- Cylinder that closes an air stapler's jaw; it stands on the tool's head. Heights are from its seating face.
- Head below: 43 mm square with 6 mm corner radii, a 35 mm bore, and M4 threads at (-16,-16), (16,-16) and (16,16). A 1 mm card gasket lies between, so the head's top is at -1. The joint must seal.
- In that bore, a part with a sealing ring needs a flat face at -9 to press on. Clamp air arrives inside that ring, up to 14 mm from the axis.
- Firing valve: its head runs in a 24 mm bore, from -9 up to a stop at +3, with a spring above it that needs venting.
- Clamp piston: for a 32 mm bore, lower face at 5 at rest, 22.6 mm stroke, spring above.
- Top cap: 43 mm square, seated at 51, screws on the same three centres.
- A lever passes each side 23.5 mm from the axis.
- A label of about 18 x 42 mm goes on the front.
- 7 bar, 1,500 a year.

I mill it from 6061-T6 bar, 43 mm square to match the head, which leaves 2 mm to the levers. It is anodised and painted.

A round foot, 34.9 mm across and 9 mm long, centres it in the head, seals with an O-ring and gives the flat face at -9. The valve's 24 mm bore comes up from below and the 32 mm bore down from above, with a 2 mm floor between them. At 7 bar that floor sees about 19 MPa as a clamped disc.

Six 2 mm holes on a 28 mm circle carry air up past the valve to the piston. Both spring rooms vent through the +Y side, behind a lever, by a 2 mm and a 3 mm hole.

Three corners are milled away between heights 5 and 40, so that M4 screws can hold the 5 mm flange down. The wall left there is 2.7 mm: 0.7 x 16 / 2.7 = 4 MPa. The 11 mm collar above takes the cap's threads. A 0.4 mm recess in front locates the label.

The part in CadQuery (millimetres):

```python
"""Clamp cylinder."""

from math import radians, tan
import cadquery as cq

GLAND = {1.5: 2, 2: 2.5}  # groove width for each O-ring cord
LEAD_IN = 0.5
LEAD_L = LEAD_IN / tan(radians(30))
CYL_Z, CAP_Z = 176, 227
HEAD = 43
HEAD_R = 6
HEAD_SCREWS = [(-16, -16), (16, -16), (16, 16)]
HEAD_MOUTH = 35
VALVE_HEAD = 24
FOOT_Z = 167
ROOF_Z = 179
FLANGE = 5
COLLAR = 11
FLAT = 18.7
CYL_L = CAP_Z - CYL_Z
CLAMP_BORE = 32
LABEL, LABEL_AT, LABEL_DEEP = (18, 42), (5.5, 26), 0.4
FOOT_D, FOOT_L, FOOT_GROOVE, FOOT_RING = HEAD_MOUTH - 0.1, CYL_Z - FOOT_Z, 31.7, -5  # the foot centres the cylinder in the body and seals it


def turned(outline):
    """Outline as (diameter, z), closed along the axis."""
    points = [(0, outline[0][1]), *[(d / 2, z) for d, z in outline], (0, outline[-1][1])]
    return cq.Workplane("XZ").polyline(points).close().revolve()


CYL_BORE = [(CLAMP_BORE, FLANGE), (CLAMP_BORE, CYL_L - LEAD_L), (CLAMP_BORE + 2 * LEAD_IN, CYL_L)]
FOOT_BORE = [(VALVE_HEAD + 2 * LEAD_IN, -FOOT_L), (VALVE_HEAD, LEAD_L - FOOT_L), (VALVE_HEAD, ROOF_Z - CYL_Z)]  # for the head valve

top_holes = cq.Workplane("XY", origin=(0, 0, CYL_L)).pushPoints(HEAD_SCREWS).circle(4 / 2).extrude(-(COLLAR + 1.5))
foot_holes = cq.Workplane("XY").pushPoints(HEAD_SCREWS).circle(4.5 / 2).extrude(FLANGE + 1)
air_holes = (  # to the piston's underside
    cq.Workplane("XY", origin=(0, 0, -FOOT_L))
    .polarArray(14, 0, 360, 6)
    .circle(2 / 2)
    .extrude(FOOT_L + FLANGE + 0.5)
)
# of the two springs' rooms
foot_vent = cq.Workplane("XZ", origin=(0, HEAD / 2, 1.8)).circle(2 / 2).extrude(10.5)
top_vent = cq.Workplane("XZ", origin=(0, HEAD / 2, CYL_L - 5)).circle(3 / 2).extrude(7)

head = cq.Workplane("XY").box(HEAD, HEAD, CYL_L, centered=(True, True, False)).edges("|Z").fillet(HEAD_R)
screw_room = (  # room for three screw heads
    cq.Workplane("XY", origin=(0, 0, FLANGE))
    .polarArray(FLAT + 10, 225, 180, 3)
    .rect(20, 30)
    .extrude(CYL_L - FLANGE - COLLAR)
)
label = (
    cq.Workplane("YZ", origin=(-HEAD / 2, *LABEL_AT))
    .rect(*LABEL)
    .extrude(LABEL_DEEP)
    .edges("|X")
    .fillet(3)
)
groove_low, groove_high = FOOT_RING - GLAND[2] / 2, FOOT_RING + GLAND[2] / 2
foot = turned([
    (FOOT_D, -FOOT_L),
    (FOOT_D, groove_low),
    (FOOT_GROOVE, groove_low),
    (FOOT_GROOVE, groove_high),
    (FOOT_D, groove_high),
    (FOOT_D, 0),
])

cylinder = (
    head.cut(screw_room)
    .cut(label)
    .union(foot)
    .cut(turned(CYL_BORE))
    .cut(turned(FOOT_BORE))
    .cut(top_holes)
    .cut(foot_holes)
    .cut(air_holes)
    .cut(foot_vent)
    .cut(top_vent)
)

result = cylinder
```
